The ball joint between a motor rod and a tool plate is locked by one part, screwed in from the tool side. All x values run rearward from the tool face.

- Pocket in the aluminium plate: M22 x 1, threaded 6 mm deep.
- Behind the part lies a bronze ring, 20 mm outside and 10.6 bore, front face at x 4.4. The part must press on it.
- The joint's 13 mm ball is centred at x 8.6, with an 8 mm nose reaching forward to x 2. Neither may be touched.
- A 5 mm hexagon key must reach the nose with the part in place.
- Tools lie flat on the tool face, so nothing may stand above x 0.
- Tightened to 5 N m; carries 255 N forward, and 1.7 kN once in a runaway.
- 300 yearly, dry indoor use.

Between the ring and the tool face there are 4.4 mm. The disc takes 4 and stays 0.4 below the face.

It is turned from 303 stainless bar, which cuts cleanly and stays bare where customers change tools. With 0.6 mm chamfers, 2.8 mm of M22 x 1 thread engages. At 1.7 kN that is about 1,700 / (π × 21 × 1.4) = 18 MPa in shear, if half the length carries.

A 9 mm bore clears the nose by 0.5 mm all round and lets the key through. At the back it opens to 11.6 mm, because the ball's curve comes forward into the disc there.

Two pin holes, 2.5 mm wide and deep, take a spanner on a 14.5 mm circle. At 5 N m each pin pushes with 345 N, or 55 MPa on the hole's side.

The model, in FreeCAD:

```python
"""Fixing disc. M22 x 1; a pin spanner draws it onto the bronze ring, once the motor has centred its rod.

x runs rearward from the disc's front face, which lies 0.4 mm behind the tool face.
"""

import FreeCAD as App
import Part
from FreeCAD import Vector

DISC_D, DISC_T, DISC_HOLE, DISC_EDGE = 22, 4, 9, 0.6
DISC_SINK = 11.6
PIN_CIRCLE = 14.5
PIN_D = 2.5
PIN_DEPTH = 2.5
REAR = Vector(1, 0, 0)


r, bore = DISC_D / 2, DISC_HOLE / 2
sink = DISC_SINK / 2 - bore
disc = Part.makeCylinder(r, DISC_T, Vector(0, 0, 0), REAR)
disc = disc.makeChamfer(DISC_EDGE, [e for e in disc.Edges if isinstance(e.Curve, Part.Circle)])
disc = disc.cut(Part.makeCylinder(bore, DISC_T, Vector(0, 0, 0), REAR))
disc = disc.cut(Part.makeCone(bore, bore + sink, sink, Vector(DISC_T - sink, 0, 0), REAR))
for s in (1, -1):
    disc = disc.cut(Part.makeCylinder(PIN_D / 2, PIN_DEPTH, Vector(0, 0, s * PIN_CIRCLE / 2), REAR))

result = disc
Part.show(result)
```
